Pivot pin for the stabilizers of a backhoe.

- It is carried in two fixed bosses, 25 mm bore and 32 mm long, 92 mm apart inside.
- Between them turns an eye 91 mm long with a 25 mm bore. In the leg, this eye has a 25 mm long bronze bush at each end, 1 mm in.
- An M6 bolt crosses one boss, 9 mm from its outer face, to hold the pin.
- Load: up to 31.4 kN from the stabilizer's cylinder, spread along the eye.
- Grease must reach the eye from the end away from the bolt, through an M8x1 nipple that stands 10.5 mm high. Nothing may stick out past the bosses, where stones would knock it off.
- The bores are welded and painted parts; the pin must still go in by hand.
- Outdoors. Four a machine, 1,600 a year.

Bending settles the steel. With half of 31.4 kN at the middle of each boss, the moment is 15.7 kN x 39.25 mm = 616 Nm, and that is 414 MPa in a 24.75 mm pin. Mild steel would stay bent, so I turn it from 42CrMo4 and zinc-plate it. The diameter leaves 0.25 mm of play in the bores, and 1.5 mm chamfers help it in.

At 156 mm long it ends flush with both bosses. The nipple sits in a pocket, 17 mm wide and 12 mm deep, below the end face. From there a 7 mm grease way runs on to 63 mm from the end, and a 4 mm side hole lets the grease out 58 mm from the end. That is at the inner edge of the leg's bush, next to the space between the two bushes. The drilling stops 15 mm short of the middle, where the bending is greatest.

A 6.6 mm cross hole, 9 mm from the other end, takes the bolt.

The model, in CadQuery:

```python
"""Leg pin."""

import cadquery as cq

BORE = 25
BOSS_L = 32
PIN_PLAY = 0.25
PIN_CHAMFER = 1.5
BOLT_HOLE, BOLT_AT = 6.6, 9  # cross bolt, from the end of its boss
POCKET_D, POCKET_L, NIPPLE_D, NIPPLE_THREAD = 17, 12, 8, 8
GREASE_D, GREASE_L, OUTLET_D, OUTLET_AT = 7, 63, 4, 58  # grease way
FRAME_GAP = 46


def pivot_pin(bore, length, bolt_at):
    outlet = (
        cq.Workplane("YZ")
        .center(0, length - OUTLET_AT)
        .circle(OUTLET_D / 2)
        .extrude(bore)
    )
    bolt = (
        cq.Workplane("YZ")
        .center(0, bolt_at)
        .circle(BOLT_HOLE / 2)
        .extrude(bore, both=True)
    )
    return (
        cq.Workplane("XY")
        .circle((bore - PIN_PLAY) / 2)
        .extrude(length)
        .faces("<Z or >Z")
        .edges()
        .chamfer(PIN_CHAMFER)
        .faces(">Z")
        .workplane()
        .cboreHole(NIPPLE_D, POCKET_D, POCKET_L, POCKET_L + NIPPLE_THREAD)
        .faces(">Z")
        .workplane()
        .hole(GREASE_D, GREASE_L)
        .cut(outlet)
        .cut(bolt)
    )


result = pivot_pin(BORE, 2 * (FRAME_GAP + BOSS_L), BOLT_AT)
```
